The visible half of a robot's drive wheel is yours to design; it should look like a real tracked machine's. Take z outboard from the wheel's middle plane.

The inner half meets it at z = -6.7, where a flat face of 1.8 mm floor is backed by a metal nose. From that face rises a spigot, 18.75 mm outside and about 16.4 mm inside, 6 mm high, with two opposite slots 1.45 mm wide. Each slot is in line with a gap between two of the inner half's own twenty teeth, and the teeth of both halves must line up. An M3 screw with a 9 mm washer, put in from outboard with a hex key, clamps the halves with 500 N.

The track's bars have a radius of 1.5 mm and 8.2 mm pitch, twenty to a turn. Teeth enter windows between z = 12.3 and 17.3. A guard crosses each window 2.6 mm beyond the pin line. Guide horns sweep z ±5.1 down to a radius of 19.9 mm. Keep everything inboard of z = 22.

One tooth must bear 12 N.

This half has to reach from a joint at z = -6.7 out to teeth at z = 15.5, past the horns. A narrow hollow hub does that, with ten spokes rising from it as a cone. The spokes are about 2 mm wide; they are 9 mm deep at the hub and under 3 mm at the rim, so they are stiff where they bend most.

It is moulded in ABS. The windows between the spokes widen outboard, so the cavity and core shut off there without side cores.

The twenty teeth are 2.2 mm thick and reach a radius of 28 mm, short of the guard. They thin to 1 mm at the tip to find the windows. A full 12 N on one tooth, at the pitch radius, gives about 2.5 MPa at its root.

In the hub, a cup takes the washer, which spreads 500 N to 9 MPa on the 1.8 mm floor. The hub's 19 mm inside centres on the spigot, and two 1.2 mm keys enter its slots. Twenty moulded bolt heads give the look.

The part in CadQuery (millimetres):

```python
"""Outer sprocket."""

import math
import cadquery as cq

DRAFT, CORE_DRAFT = 1.0, 0.6  # degrees
CORNER_R, LEAD_IN = 0.4, 0.3  # inside corners; chamfers where pieces go together
PITCH = 8.2  # from pin to pin with the track pulled, as the sprocket has it
KNUCKLE_R = 1.5
TEETH = 20
TOOTH_ANGLE = 360 / TEETH
PITCH_R = PITCH / 2 / math.sin(math.pi / TEETH)
WHEEL_PLAY = 0.04  # between the links and the wheels that they lie round
M3_CLEAR = 3.4
WALL = 1.8
RING_Z, RING_T = 15.5, 2.2
ROOT_R, TIP_R = PITCH_R - KNUCKLE_R - WHEEL_PLAY, 28.0
TOOTH_BASE, TOOTH_TIP, TOOTH_TIP_R, TOOTH_ROOT_R = 4.7, 1.7, 0.7, 2.0
TOOTH_TAPER_R, TOOTH_TIP_T = 25.5, 1.0  # both sides of a tooth slope to its tip, and steer the links on
BAND_R, BAND_STEP_R, BAND_H, BAND_STEP = 24.0, 21.3, 0.7, 0.2
RIVET_PCR, RIVET_D, RIVET_H = 21.6, 1.4, 0.5  # moulded bolt heads, one a tooth
RIM_R = 18.0
SPOKES, SPOKE_W, SPOKE_ROOT_Z, WINDOW_R = 10, 1.9, 4.0, 1.1
HUB_R, HUB_FACE_Z, HUB_BORE_R = 11.3, 12.8, 5.8
CUP_T = 1.4  # wall round the hub's bore
SEAT_Z = -8.5  # the metal nose bears on the inner half's floor here
JOINT_Z = SEAT_Z + WALL  # where the two halves meet
KEY_W = 1.2
EDGE = 0.4
LIP_Z = 18.0


def lean(height, degrees=DRAFT):
    """How far a drafted wall leans over that height."""
    return abs(height) * math.tan(math.radians(degrees))


RING_IN, RING_OUT = RING_Z - RING_T / 2, RING_Z + RING_T / 2
HUB_WAIST_R = HUB_R - lean(HUB_FACE_Z - SPOKE_ROOT_Z, CORE_DRAFT)
HUB_FOOT_R = HUB_WAIST_R - lean(SPOKE_ROOT_Z - JOINT_Z, CORE_DRAFT)
HUB_ROOM_R = HUB_R - WALL
CUP_R = HUB_BORE_R + CUP_T


def toothed_ring(z):
    """Twenty teeth about the height z, with a gap on the x axis, round a bore that the rim fills."""
    tooth = (
        cq.Workplane("XY", origin=(0, 0, z))
        .polyline([
            (BAND_R + EDGE, -TOOTH_BASE / 2), (TIP_R, -TOOTH_TIP / 2),
            (TIP_R, TOOTH_TIP / 2), (BAND_R + EDGE, TOOTH_BASE / 2)])
        .close()
        .extrude(RING_T, both=True)
        .edges("|Z and >X").fillet(TOOTH_TIP_R)
    )
    teeth = (
        cq.Workplane("XY")
        .polarArray(0, 0, 360, TEETH)
        .eachpoint(lambda loc: tooth.val().moved(loc))
    )
    ring = (
        cq.Workplane("XY", origin=(0, 0, z))
        .circle(ROOT_R)
        .extrude(RING_T, both=True)
        .union(teeth)
        .edges("|Z")
        .filter(lambda e: math.hypot(e.Center().x, e.Center().y) < PITCH_R)
        .fillet(TOOTH_ROOT_R)
        .rotate((0, 0, 0), (0, 0, 1), TOOTH_ANGLE / 2)
    )
    side = [(BAND_R - WALL, RING_T / 2), (TOOTH_TAPER_R, RING_T / 2), (TIP_R + EDGE / 4, TOOTH_TIP_T / 2)]
    sides = (
        cq.Workplane("XZ")
        .polyline([(r, z + h) for r, h in side] + [(r, z - h) for r, h in side[::-1]])
        .close()
        .revolve(360, (0, 0), (0, 1))
    )
    return ring.intersect(sides)


def spoke_windows():
    """The ten openings between the spokes; they widen outboard."""
    return (
        cq.Sketch()
        .circle(RIM_R - lean(LIP_Z - SPOKE_ROOT_Z, DRAFT))
        .circle(HUB_R, mode="s")
        .parray(RIM_R, 0, 360, SPOKES)
        .rect(RIM_R, SPOKE_W + 2 * lean(RING_Z - SPOKE_ROOT_Z, CORE_DRAFT), mode="s")
        .reset()
        .vertices()
        .fillet(WINDOW_R)
    )


band_z, under_z, floor_z = RING_OUT + BAND_H, HUB_FACE_Z - WALL, JOINT_Z + WALL
core_lean = lean(under_z - JOINT_Z, CORE_DRAFT)

# hollow hub with its screw cup, the cone of the spokes, and the rim
points = [
    (M3_CLEAR / 2, JOINT_Z), (CUP_R - core_lean, JOINT_Z), (CUP_R, under_z), (HUB_ROOM_R - core_lean, under_z),
    (HUB_ROOM_R, JOINT_Z), (HUB_FOOT_R, JOINT_Z), (HUB_WAIST_R, SPOKE_ROOT_Z), (RIM_R, RING_IN),
    (BAND_R, RING_IN), (BAND_R, band_z), (BAND_STEP_R, band_z), (BAND_STEP_R - BAND_STEP, band_z - BAND_STEP),
    (RIM_R, band_z - BAND_STEP), (HUB_R - LEAD_IN, HUB_FACE_Z), (HUB_BORE_R, HUB_FACE_Z),
    (HUB_BORE_R - core_lean, floor_z), (M3_CLEAR / 2, floor_z)]
inside_corners = [
    (CUP_R, under_z), (HUB_ROOM_R - core_lean, under_z), (RIM_R, RING_IN), (HUB_BORE_R - core_lean, floor_z)]
section = cq.Sketch().polygon(points + points[:1])
for r, z in inside_corners:
    section = section.reset().vertices(cq.selectors.NearestToPointSelector((r, z, 0))).fillet(CORNER_R)
section = section.reset()
half = cq.Workplane("XZ").placeSketch(section).revolve(360, (0, 0), (0, 1))

windows = (
    cq.Workplane("XY", origin=(0, 0, SPOKE_ROOT_Z - 1))
    .placeSketch(spoke_windows().reset())
    .extrude(band_z, taper=-CORE_DRAFT)
)
rivets = (
    cq.Workplane("XY", origin=(0, 0, RING_OUT))
    .polarArray(RIVET_PCR, TOOTH_ANGLE / 2, 360, TEETH)
    .circle(RIVET_D / 2)
    .extrude(BAND_H + RIVET_H)
)
# two keys across the hollow hub clock it to the inner half
keys = (
    cq.Workplane("XY", origin=(0, 0, JOINT_Z))
    .polarArray((CUP_R + HUB_ROOM_R) / 2, 0, 360, 2)
    .rect(HUB_ROOM_R - CUP_R + CUP_T, KEY_W)
    .extrude(under_z - JOINT_Z, taper=-CORE_DRAFT)
)

result = half.cut(windows).union(toothed_ring(RING_Z)).union(rivets).union(keys)
```
